- Ends the travel of a carriage if the controller fails, by holding a rubber buffer in its path.
- Quantity: 8 in each machine, 96 a year.
- It stands on a flat face of a steel beam, which is the datum for heights.
- Buffer: 30 mm across, 20 mm long, with an M6 stud 15 mm long. It points along the beam.
- At four places the buffer meets the edge of a plate that lies 38 to 53 mm above the datum. At the other four it meets a tube between 35 and 75 mm.
- A hit of 25 J gives about 5 kN at its peak.
- The beam is welded and painted; the stop never has to come off.

One height has to serve both targets. With the buffer's axis 45 mm up, it meets the plate almost at its middle, and the tube covers 25 of its 30 mm.

The hit bends the stop at its foot: 5 kN × 45 mm = 225 N·m. A block 30 mm wide and 20 mm thick along the blow has a section modulus of 2,000 mm³, so it sees 112 MPa, about half the yield of S235. A thinner plate with a gusset would save little steel and add a piece and two welds.

The block is laser-cut from 20 mm plate and welded to the beam all round. It is as wide as the buffer and 60 mm high, which ends it level with the buffer's rim; the two free corners are rounded by 4 mm. The M6 hole is tapped right through after welding, so the 15 mm stud goes in fully from either side.

CAD program (FreeCAD, mm):

```python
"""Long stop."""

import FreeCAD as App
import Part
from FreeCAD import Vector

X = Vector(1, 0, 0)
STOP_T = 20
STOP_W = 30
LONG_STOP = 60
STOP_TIP = 15

length = LONG_STOP

stop = Part.makeBox(STOP_T, STOP_W, length, Vector(-STOP_T / 2, -STOP_W / 2, 0))

# Round the two top edges that run along X
top_edges = [
    e for e in stop.Edges
    if abs(e.CenterOfMass.z - length) < 0.01 and abs(e.CenterOfMass.x) < 0.01
]
stop = stop.makeFillet(4, top_edges)

hole = Part.makeCylinder(6 / 2, STOP_T, Vector(-STOP_T / 2, 0, length - STOP_TIP), X)

result = stop.cut(hole)
Part.show(result)
```
